The head of a guide robot turns on this shaft, and the head's leads pass through it. Heights are from the lower bearing's underside.

- Lower bearing: 35 × 55 × 10 mm, at 0 to 10 mm. Upper bearing: 40 × 52 × 7 mm, at 51 to 58 mm. Both inner rings must stay put axially.
- Encoder ring: bore 35 mm, 10 mm long, at −15 to −5 mm.
- Belt pulley: bore 43 mm, at 67 to 84 mm, with four M4 threads on a 53 mm circle.
- Head plate: underside at 94 mm, centre hole 36.4 mm, six 5.5 mm holes on a 70 mm circle.
- Clear passage for plugs: at least 25 mm.
- Loads: 250 N down, 262 mm from the axis; 9 N m of torque.
- 0 to 40 °C; 20 a year.

I turn shaft and flange in one piece from 6061 bar, so that both bearing seats and the pulley's face run true from one chucking. The bore is 28 mm.

The lean gives 250 × 0.262 = 65 N m. The weakest loaded section is the groove under the upper bearing, 37.5 mm outside: 65,500 / 3,570 mm³ = 18 MPa.

A press fit alone won't hold the rings. Aluminium shrinks more than steel, and cooling from 20 to 0 °C takes 40 × 11 × 10⁻⁶ × 20 = 0.009 mm of the 0.010 mm interference. So each ring lies between a shoulder and a circlip groove. Between the seats the shaft is relieved to 39 mm, and each bearing is pressed on over its own width only.

The flange is 84 mm wide and 10 mm thick. It has six M5 threads for the head plate, and its four pulley screws are sunk 4.5 mm, under that plate. A 36 mm pilot centres the head.

The model, in CadQuery:

```python
"""Neck shaft."""

import cadquery as cq

NECK_PLATE = 10
SHOULDER_Z = 663
HEAD_PLATE_Z = 707
OVER = 0.01
CIRCLIP_GROOVE = {10: (9.6, 1.1), 35: (33, 1.6), 40: (37.5, 1.85)}  # DIN 471: diameter and width
NECK_BORE = 28
NECK_D = 40
NECK_BEARING_W = 7
NECK_LAND = 4
FOOT_D = 35
FOOT_BEARING_W = 10
HOUSING_L = 50
HOUSING_Z = SHOULDER_Z - HOUSING_L
NECK_STEP_D, NECK_FLANGE_D, NECK_FLANGE_T, NECK_PILOT, NECK_PCD, PULLEY_PCD, PULLEY_SINK, NECK_END = 43, 84, 10, 36, 70, 53, 4.5, 15

HOUSING_TOP = HOUSING_L + NECK_PLATE - 1
NECK_BEARING_Z = HOUSING_TOP - NECK_BEARING_W - 1
NECK_CLIP_Z = NECK_BEARING_Z - CIRCLIP_GROOVE[NECK_D][1]
NECK_FLANGE_Z = HEAD_PLATE_Z - NECK_FLANGE_T - HOUSING_Z  # on the shaft, whose z = 0 is the lower bearing's underside


def make_neck_shaft():
    """Stepped, so that each bearing is pressed on for its own width only, and lies between its own shoulder and a circlip."""
    low, high, step, pilot = (FOOT_D + OVER) / 2, (NECK_D + OVER) / 2, NECK_STEP_D / 2 - 0.02, NECK_PILOT / 2
    end, relief, top = FOOT_D / 2 - 0.05, NECK_D / 2 - 0.5, NECK_FLANGE_Z + NECK_FLANGE_T
    floor, wide = CIRCLIP_GROOVE[FOOT_D]
    land, land_z, groove = NECK_D / 2 - 0.05, NECK_CLIP_Z - NECK_LAND, CIRCLIP_GROOVE[NECK_D][0] / 2
    profile = [
        (NECK_BORE / 2, -NECK_END), (end - 0.5, -NECK_END), (end, 0.5 - NECK_END), (end, -wide), (floor / 2, -wide), (floor / 2, 0), (low, 0), (low, FOOT_BEARING_W),
        (relief, FOOT_BEARING_W), (relief, land_z - 2), (land, land_z), (land, NECK_CLIP_Z), (groove, NECK_CLIP_Z), (groove, NECK_BEARING_Z),
        (high, NECK_BEARING_Z), (high, NECK_BEARING_Z + NECK_BEARING_W), (step, NECK_BEARING_Z + NECK_BEARING_W), (step, NECK_FLANGE_Z),
        (NECK_FLANGE_D / 2, NECK_FLANGE_Z), (NECK_FLANGE_D / 2, top), (pilot, top), (pilot, top + 4.5), (pilot - 0.5, top + 5), (NECK_BORE / 2 + 1, top + 5), (NECK_BORE / 2, top + 4),
    ]
    return (
        cq.Workplane("XZ")
        .polyline(profile).close()
        .revolve(360, (0, 0), (0, 1))
        .copyWorkplane(cq.Workplane("XY", origin=(0, 0, top)))
        .polarArray(NECK_PCD / 2, 0, 360, 6)
        .hole(5, NECK_FLANGE_T)  # M5
        .polarArray(PULLEY_PCD / 2, 45, 360, 4)
        .cboreHole(4.5, 8, PULLEY_SINK, NECK_FLANGE_T)
    )


result = make_neck_shaft()
```
